A bar on the back of a fixed crossbeam tells a circuit breaker's truck, which travels 200 mm from test to service position, where it stands; 1,200 are needed a year. Measured from the beam's back in the test position, and up from the truck's floor, a tilting follower with a 31 mm sole dips 7 mm between 9 and 41 mm, a 10 mm catch bolt at 82.5 mm comes down from 23 to 16 mm, and an earthing slide, 22 wide and 3 thick, enters from the side at 120 mm, 9 mm up. Follower and bolt must also drop in the service position, the slide must not enter; the lowered bolt has to stop the truck within 10 mm against 6 kN, yet still drop if the truck is a few millimetres short, and the bar passes guides 11 mm apart and an opening 21.3 mm high.

Every signal is a cut-out in one flat profile, so the bar is laser cut from 10 mm plate, 20 mm high.

- **Follower:** two notches 7 mm deep, 200 mm apart, have ramps that lift it as the truck leaves.
- **Catch bolt:** two square notches, 18 mm wide, leave 1 mm of play toward the end position and 7 mm away from it. The bolt drops with the truck up to 7 mm short, and stops it within the 10 mm allowed. The follower's sole bridges these notches.
- **Earthing slide:** there is one slot, 25 × 8 mm, for the test position. In service the bar's last stretch bars the slide: its nose ends at 131 mm, so the bar is 200 + 132 = 332 mm long.

Under a notch 13 mm of height is left. The bolt pushes 11 mm above the middle of that section: 6,000 / 130 + 6,000 × 11 / 282 = 280 MPa. S235 would yield; S355 holds, and welds to the beam.

CAD program (CadQuery, mm):

```python
"""Interlock bar. y = 0 is the beam's back; z = 0 lies 10 mm below the truck's floor."""

import cadquery as cq

RACK_STROKE = 200
BAR_T = 10
BAR_Z0 = 11
BAR_Z1 = 31
BAR_LENGTH = 332
BAR_NOTCH = 7
LOCK_NOTCH_Y = (9.5, 39.5)
LOCK_RAMP = 8
CATCH_BOLT_Y = 82.5
CATCH_HEAD_D = 10
CATCH_BACKLASH = (1, 7)
SLIDE_Y = 120
SLIDE_Z = 19
SLIDE_T = 3
SLIDE_NOSE_W = 22

floor, top, ramp_ends = BAR_Z1 - BAR_NOTCH, [], []
for way, (before, behind) in ((0, CATCH_BACKLASH), (RACK_STROKE, CATCH_BACKLASH[::-1])):
    y0, y1 = (y + way for y in LOCK_NOTCH_Y)
    y2 = CATCH_BOLT_Y + way - CATCH_HEAD_D / 2 - before
    y3 = CATCH_BOLT_Y + way + CATCH_HEAD_D / 2 + behind
    top += [
        (y0 - LOCK_RAMP, BAR_Z1), (y0, floor), (y1, floor), (y1 + LOCK_RAMP, BAR_Z1),
        (y2, BAR_Z1), (y2, floor), (y3, floor), (y3, BAR_Z1),
    ]
    ramp_ends += [y0 - LOCK_RAMP, y1 + LOCK_RAMP]

bar = (
    cq.Workplane("YZ")
    .polyline([(BAR_LENGTH, BAR_Z1), (BAR_LENGTH, BAR_Z0), (0, BAR_Z0), (0, BAR_Z1)] + top)
    .close()
    .extrude(BAR_T / 2, both=True)
)
bar = (
    bar.edges("|X and >Z")
    .filter(lambda e: any(abs(e.Center().y - y) < 0.01 for y in ramp_ends))
    .fillet(1)
)
bar = bar.edges("|X and >Y and >Z").fillet(3)
bar = bar.edges("|X and >Y and <Z").fillet(1)

slide_window = (
    cq.Workplane("YZ")
    .center(SLIDE_Y, SLIDE_Z + SLIDE_T / 2)
    .rect(SLIDE_NOSE_W + 3, SLIDE_T + 5)
    .extrude(BAR_T, both=True)
)

result = bar.cut(slide_window)
```
